Positions in mm from the coupling end.

- Takes torque from a motor coupling to a belt pulley, and keeps the belt's pull off the motor.
- Coupling half: bore 6.01, covering the shaft up to 7.5; set screw at 4.5.
- Two bearings, bore 6, at 8.3 to 13.3 and 21.7 to 26.7. Their inner rings are 8.9 outside. They sit in a housing with flanges facing outward, and the shaft must be held endways by their inner rings.
- Pulley: bore 6.01, from 30 to 44.5; two set screws at 41.8, 90° apart. Belt centre at 34.5.
- Torque 0.27 N m at peak, belt pull 30 N, up to 4,500 rpm, both directions.
- Shaft and coupling go in from the coupling side; the pulley is fitted afterwards.
- 6,000 a year.

The belt pulls 10.3 mm outside the second bearing's centre. That gives 309 N mm and about 15 MPa in a 6 mm shaft, so strength does not limit the material. Stainless 303 turns cleanly and needs no coating on its fits.

The shaft is 44.5 mm long and 5.99 mm across, so bearings, coupling and pulley all slide on. A collar, 8.2 mm across and 0.8 mm long, stops against the first inner ring without reaching the outer one. Beyond the second bearing a circlip sits in a 5.7 mm groove at 26.8 mm. Together they hold the shaft endways with 0.1 to 0.2 mm of play. A second collar would stop the shaft from going in.

Each end has a flat 0.5 mm deep under a set screw, 6.5 mm long at the coupling and 6 mm at the pulley. One screw at each end then drives on a face; the pulley's second grips the round.

CAD program (FreeCAD, mm):

```python
"""Pulley shaft. Carries the belt's pull in two bearings"""

import FreeCAD as App
import Part
from FreeCAD import Vector

LEAD_IN = 0.4  # chamfer at each end of the shaft
SMALL_BORE = 6
CLIP_GROOVE = 5.7
CLIP_W = 0.8
PULLEY_Y = 239
FLAT_DEPTH = 0.5
PULLEY_L = 14.5
HOLDER_Y = 218.5
HUB_L = 16
RIM_T = 1.2
COLLAR_D = 8.2
COUPLING_Y = 193
COUPLING_HUB = 8
COUPLING_DISC = 7
COUPLING_PLAY = 0.25  # gap at each face of the coupling's disc, so that the coupling puts no thrust on the shaft
DISC_Y = COUPLING_Y + COUPLING_HUB + COUPLING_PLAY
HUB_END = DISC_Y + COUPLING_DISC + COUPLING_PLAY + COUPLING_HUB
SHAFT_Y = HUB_END - COUPLING_HUB + 0.5
SHAFT_L = PULLEY_Y + PULLEY_L - SHAFT_Y
COLLAR = (HUB_END - SHAFT_Y, HOLDER_Y - RIM_T - SHAFT_Y)
SHAFT_CLIP, SHAFT_FLATS = HOLDER_Y + HUB_L + RIM_T + 0.1 - SHAFT_Y, (6.5, 6)


def cylinder(diameter, z0, z1):
    """A cylinder about z from z0 to z1."""
    return Part.makeCylinder(diameter / 2, z1 - z0, Vector(0, 0, z0))


JOURNAL_D = SMALL_BORE - 0.01

d, c = JOURNAL_D, LEAD_IN
shaft = Part.makeCone(d / 2 - c, d / 2, c).multiFuse([
    cylinder(d, c, COLLAR[0]),
    cylinder(COLLAR_D, COLLAR[0], COLLAR[1]),
    cylinder(d, COLLAR[1], SHAFT_CLIP),
    cylinder(CLIP_GROOVE, SHAFT_CLIP, SHAFT_CLIP + CLIP_W),
    cylinder(d, SHAFT_CLIP + CLIP_W, SHAFT_L - c),
    Part.makeCone(d / 2, d / 2 - c, c, Vector(0, 0, SHAFT_L - c)),
]).removeSplitter()
for z, length in ((0, SHAFT_FLATS[0]), (SHAFT_L - SHAFT_FLATS[1], SHAFT_FLATS[1])):
    shaft = shaft.cut(Part.makeBox(d, d, length, Vector(-d / 2, FLAT_DEPTH - SMALL_BORE / 2 - d, z)))

result = shaft
Part.show(result)
```
